Above the top door of a switchgear panel runs a header, on which the customer letters the panel's name. People read it from the floor, with their eyes at about 1.65 m and standing a little over a metre away.

- It sits in front of the instrument box, whose front face is y 0 and whose top is 2300 mm above the floor
- The door below ends at 2246 mm, has its face 30 mm in front of the box, and swings open to 110°
- End caps, welded to the header's ends and bolted to the box, close and carry it; their inner faces are 796 mm apart
- The panel may be at most 2600 mm high and 1700 mm deep; without the header it is 1470 mm deep behind y 0
- Painted as the doors are, but dark grey where they are light grey, in a damp indoor room
- 300 panels a year, one header each

A name 2.3 m up is read from below, so the front leans out toward the reader: 36 mm over a height of 70 mm, or 27° from upright. From eyes at 1.65 m, the middle of the header is 0.64 m higher, and the face is square to the view at 0.64 / tan 27° ≈ 1.25 m.

The section has three sides and two bends: a 34 mm deep underside, the leaning front and a 70 mm deep top. The back stays open; the box covers it up to 2300 mm, and the strip above faces rearward. The underside is 2250 mm above the floor, which leaves the door 4 mm to swing beneath it, and it reaches 4 mm past the door's face.

I use 2 mm DC01, laser-cut and folded, and powder-coated once the caps are welded on. It is 796 mm long and fits between the caps. It has no holes, so no screw shows in the front; the caps carry its 2.2 kg.

The part in build123d (millimetres):

```python
"""Header. x runs to the right from the panel's middle, y rearward from the box's front face, z up from the header's underside, 2250 mm above the floor."""

from math import cos, radians, tan
from build123d import *

RIGHT = (1, 0, 0)
WIDTH = 800
T = 2
HALF = WIDTH / 2
INNER = HALF - T
HEADER_HEIGHT = 70
HEADER_FOOT = 34
HEADER_BROW = 70


def folded(path, t=T, radius=None):
    """The section of a folded sheet. The path runs along the face that is outside at the first bend; radius: one inside radius, or a list of them."""
    radii = radius if isinstance(radius, list) else [radius or t] * len(path)
    points = [Vector(p) for p in path]
    ways = [(b - a).normalized() for a, b in zip(points, points[1:])]
    turns = [1 if a.cross(b).Z > 0 else -1 for a, b in zip(ways, ways[1:])]
    into = [Vector(-w.Y, w.X) * turns[0] for w in ways]
    with BuildSketch() as sketch:
        with BuildLine():
            for depth in (0, t):
                last = points[0] + into[0] * depth
                for k, turn in enumerate(turns):
                    a, b = ways[k : k + 2]
                    half = radians(a.get_angle(b)) / 2
                    r = radii[k] + (t - depth if turn == turns[0] else depth)
                    corner = points[k + 1] + (into[k] + into[k + 1]).normalized() * (depth / cos(half))
                    start, end = corner - a * (r * tan(half)), corner + b * (r * tan(half))
                    Line(last, start)
                    ThreePointArc(start, corner + (b - a).normalized() * (r / cos(half) - r), end)
                    last = end
                Line(last, points[-1] + into[-1] * depth)
            Line(points[0], points[0] + into[0] * t)
            Line(points[-1], points[-1] + into[-1] * t)
        make_face()
    return sketch.sketch


def prism(way, span, sketch, mode=Mode.ADD):
    """Extrudes a sketch over a span along a way. The sketch is drawn in the other two of x, y and z."""
    plane = Plane.YZ if way[0] else Plane.XZ if way[1] else Plane.XY
    extrude(Pos(Vector(way) * span[0]) * (plane * sketch), span[1] - span[0], dir=way, mode=mode)


HEADER_SECTION = [(0, 0), (-HEADER_FOOT, 0), (-HEADER_BROW, HEADER_HEIGHT), (0, HEADER_HEIGHT)]

with BuildPart() as header:
    prism(RIGHT, (-INNER, INNER), folded(HEADER_SECTION))

result = header.part
```
